We need the turning half of a lamp's tilt joint. It turns on a 7 mm post and bears on a fibre ring, 16 mm inside and 19 mm outside. A washer of 9.5 mm presses on its outer face, 8 mm from the ring. A fixed vane, 48 degrees wide, reaches 5 mm into it, out to 7.6 mm radius. The vane's middle points 20 degrees from straight up, away from the stand. Tilt must end with the lamp holder pointing straight down and level, under 7.1 N m. The holder, M10 x 1, clamps a 0.6 mm cup and a 0.9 mm lock washer against a seat 11 mm from the pivot. Two 2.4 mm cores run through to it, in a bush of 6.9 mm. Yearly volume is 20,000.

To leave room for the cores, I make this a hollow dish, die cast in zinc and pulled along the pivot. It is 19 mm across with a 16 mm room, so its rim matches the fibre ring. The floor is 2.5 mm thick, and its 7.2 mm bore runs on the post with 0.2 mm of play.

Two ribs, 3 mm high and 30 degrees wide, stand 138 degrees apart. Less the vane's 48, that leaves 90 degrees, from plumb to level. They overlap the vane by 2.5 mm in height, and their low tops leave the cores room to pass.

The nose is 9.5 mm long, so 8 mm remains for the holder beyond cup and washer. Its bore is 7.2 mm at the tip for the bush. At the seat the thread's root is 8.8 mm over a 6.9 mm bore. About 6.7 N m there gives 160 MPa, below zinc's yield of some 210. A 14 mm seat backs the cup.

The model, in CadQuery:

```python
"""Head knuckle, built with its outer face down: the rim that bears on the fibre ring in the XY plane, pivot along Z, threaded nose for the holder along +Y."""

import math
import cadquery as cq

THREAD_D = 10
DRAFT = 2  # on the walls of the dish and the ribs
LEAN = math.tan(math.radians(DRAFT))
ARM_BEND = 138
ARM_SLOPE = 180 - ARM_BEND  # from plumb, of the arm that carries the post; the vane stands VANE_AT - 90 from that arm
DISH_D = 19
DISH_T, DISH_ROOM_D, DISH_DEEP, DISH_GAP = 8, 16, 5.5, 0.4
MOUTH_R = 1
RIM_R = 0.3
POST_D = 7
POST_PLAY = 0.2
VANE_AT, VANE_ARC, RIB_ARC, RIB_H = 152, 48, 30, 3  # tilt stop: a vane on the post, opposite the cores, between two low ribs
STEM_D = 12
SEAT_AT, SEAT_D, NOSE_L, NOSE_BORE = 11, 14, 9.5, 7.2
HEAD_SLOPES = (0, 90)


def turned(plane, outline):
    """The solid that an outline of (radius, height) sweeps about the plane's vertical axis."""
    return cq.Workplane(plane).polyline(outline).close().revolve(360, (0, 0, 0), (0, 1, 0))


def sector(inner_d, outer_d, start, end, height):
    """A drafted, rounded part of a ring between two angles, standing on the floor of a dish; its sizes hold at the rim's plane."""

    def at(d, angle):
        return d / 2 * math.cos(math.radians(angle)), d / 2 * math.sin(math.radians(angle))

    middle = (start + end) / 2
    return (
        cq.Workplane("XY", origin=(0, 0, -DISH_DEEP))
        .moveTo(*at(inner_d, start))
        .lineTo(*at(outer_d, start))
        .threePointArc(at(outer_d, middle), at(outer_d, end))
        .lineTo(*at(inner_d, end))
        .threePointArc(at(inner_d, middle), at(inner_d, start))
        .close()
        .offset2D(DISH_DEEP * LEAN, "intersection")
        .extrude(height, taper=DRAFT)
        .edges("not <Z")
        .fillet(0.5)
    )


def wire_way(d, top, end=5):
    """The tapered core of a stem along +Y, d across at its top."""
    return turned("XY", [(0, end), (d / 2 - (top - end) * LEAN / 2, end), (d / 2, top), (0, top)])


def knuckle_half(stem, way):
    """A hollow dish below the XY plane, with the stem and its wire way along +Y."""
    room = cq.Workplane("XY").circle(DISH_D / 2 + DISH_GAP).extrude(STEM_D, taper=-DRAFT)  # room for the other half
    inside = cq.Workplane("XY").circle(DISH_ROOM_D / 2 + MOUTH_R).extrude(DISH_T, both=True)
    neck = stem.cut(room).cut(inside).cut(way)

    dish = turned("XZ", [
        (0, -DISH_DEEP),
        (DISH_ROOM_D / 2 - DISH_DEEP * LEAN, -DISH_DEEP),
        (DISH_ROOM_D / 2, 0),
        (DISH_D / 2, 0),
        (DISH_D / 2 - DISH_T * LEAN, -DISH_T),
        (0, -DISH_T),
    ])
    dish = dish.edges(cq.selectors.NearestToPointSelector((0, 0, -DISH_DEEP))).fillet(0.4)
    dish = dish.faces("<Z").edges().fillet(1.2)

    # the mouth of the wire way, inside the dish
    half = (
        dish.cut(way)
        .edges(cq.selectors.BoxSelector((-1, 6, -4), (1, 8.2, -1)))
        .fillet(MOUTH_R)
    )
    # the inner edge of the rim
    half = (
        half.faces(">Z")
        .edges("%CIRCLE")
        .filter(lambda edge: abs(edge.radius() - DISH_ROOM_D / 2) < 0.01)
        .fillet(RIM_R)
    )
    return half.union(neck)


r, tip = THREAD_D / 2, SEAT_AT + NOSE_L
nose = turned("XY", [
    (0, 7),
    (STEM_D / 2 - 0.5, 7),
    (SEAT_D / 2, SEAT_AT - 1),
    (SEAT_D / 2, SEAT_AT),
    (r, SEAT_AT),
    (r, tip - 0.5),
    (r - 0.5, tip),
    (0, tip),
])
knuckle = knuckle_half(nose, wire_way(NOSE_BORE, tip))
for slope, side in zip(HEAD_SLOPES, (1, -1)):  # stop ribs
    flank = ARM_SLOPE - slope - VANE_AT + side * VANE_ARC / 2
    start, end = sorted((flank, flank + side * RIB_ARC))
    knuckle = knuckle.union(
        sector(POST_D + 2 * POST_PLAY + 2 * DISH_GAP, DISH_ROOM_D + 1.6, start, end, RIB_H)
    )
knuckle = knuckle.cut(cq.Workplane("XY").circle((POST_D + POST_PLAY) / 2).extrude(-2 * DISH_T))

result = knuckle
```
